This is the lid of a centrifugal fan's spiral housing. The motor sits on it, with the wheel hanging below, so it decides whether the wheel runs centred. The wheel clears a fixed inlet cone by only 3 mm.

Datum: the fan's axis, x to the front, y to the right. The 305 mm wheel is lowered through the lid on its motor plate, an octagon 351 mm across flats. That plate has eight 9 mm holes on a 350 mm circle for M6 studs with 7.5 mm collars, and two 6.3 mm holes on a 336 mm circle for 6 mm pins. The pins stand on the x axis, and the nearest studs 22.5° from it.

The housing's wall, 2.5 mm thick, has outer faces at x = 212 and -260 and y = -188 and 236 mm, joined by arcs. Seen from above it runs counter-clockwise from (-118, -133), at first at 45° toward the face at y = -188, and its arcs have inner radii of 168, 192, 216 and 240 mm in turn. It ends at (-260, -133), and the air leaves between its two ends. Tabs 8 mm wide and 3 mm long point up from it at (212, 12), (-12, 236), (-260, -60) and (12, -188).

When the fan is lifted by its motor plate, about 370 N hangs from the studs. Clean, slightly oily air, 5 to 40 °C. 400 a year.

Studs alone would not centre the wheel: in 9 mm holes their 7.5 mm collars can shift 0.75 mm any way, a quarter of the gap at the cone. So two 6 mm dowel holes, on the 336 mm circle, take pressed pins that leave the motor plate only 0.15 mm. They are reamed in a jig that centres in the eye.

The eye is 315 mm, which lets the 305 mm wheel pass with 5 mm all round. The motor plate still covers its edge by 18 mm at the flats, and 7.5 mm of steel remains between eye and dowel holes.

Four slots fit over the wall's tabs, with 0.1 mm behind each tab's inner face, and so place the lid on the housing. The tabs end 1 mm below its upper face. The outline follows the wall 6 mm outside it, as a ledge for the weld, and measures 484 x 436 mm.

It is laser-cut from 4 mm mild steel S235, to which the studs can be welded. Lifting loads each of the eight with 370 / 8 = 46 N.

The part in OpenSCAD (millimetres):

```openscad
// Scroll top. Two dowels centre the motor plate, and with it the wheel.

$fn = 360;

WALL = 2.5;
BAR = 4;
DOWEL_D = 6;  // ISO 2338
SCROLL_PATH = [[-118, -133], [-63, -188], [212, -188], [212, 236], [-260, 236], [-260, -133]];
SCROLL_RADII = [168, 192, 216, 240];
TAB_AT = [[212, 12], [-12, 236], [-260, -60], [12, -188]];
TAB_W = 8;
TAB_PLAY = 0.1;
SCROLL_LAND = 6;
SCROLL_EYE = 315;
MOTOR_DOWEL_CIRCLE = 336;
eps = 0.01;

// The unit normal on the left of the line from a to b.
function left(a, b) = [a.y - b.y, b.x - a.x] / norm(b - a);

// The line that runs parallel to these points, on their left.
function beside(points, distance) =
    let (
        last = len(points) - 1,
        lefts = [for (i = [0 : last - 1]) left(points[i], points[i + 1])]
    )
    [for (i = [0 : last])
        let (a = lefts[max(i - 1, 0)], b = lefts[min(i, last - 1)])
        points[i] + (a + b) * (distance / (1 + a * b))];

// The arc that rounds a left-hand corner.
function rounded(before, corner, after, radius) =
    let (
        a = left(before, corner),
        b = left(corner, after),
        centre = corner + (a + b) * (radius / (1 + a * b)),
        start = atan2(-a.y, -a.x),
        turn = acos(a * b),
        steps = ceil($fn * turn / 360)
    )
    [for (k = [0 : steps])
        let (angle = start + turn * k / steps)
        centre + radius * [cos(angle), sin(angle)]];

module circle_of(diameter, count, start = 0) {
    for (k = [0 : count - 1])
        rotate([0, 0, start + 360 * k / count])
            translate([diameter / 2, 0, 0])
                children();
}

module pierce(diameter) {
    translate([0, 0, -eps])
        cylinder(d = diameter, h = BAR + 2 * eps);
}

module scroll_outline(margin) {
    corners = beside(SCROLL_PATH, -margin);
    polygon([
        [corners[5].x, corners[0].y],
        corners[0],
        for (i = [1 : 4])
            each rounded(corners[i - 1], corners[i], corners[i + 1],
                         SCROLL_RADII[i - 1] + WALL + margin)
    ]);
}

// The lid's plate, with slots that key it to the tabs of the housing's wall.
module scroll_plate(margin, bore) {
    difference() {
        linear_extrude(BAR)
            scroll_outline(margin);
        pierce(bore);
        for (k = [0 : 3])
            translate(TAB_AT[k])
                rotate([0, 0, 90 * k])
                    translate([-WALL - TAB_PLAY, -TAB_W / 2 - TAB_PLAY, -eps])
                        cube([BAR, TAB_W + 2 * TAB_PLAY, BAR + 2 * eps]);
    }
}

difference() {
    scroll_plate(SCROLL_LAND, SCROLL_EYE);
    circle_of(MOTOR_DOWEL_CIRCLE, 2)
        pierce(DOWEL_D);
}
```
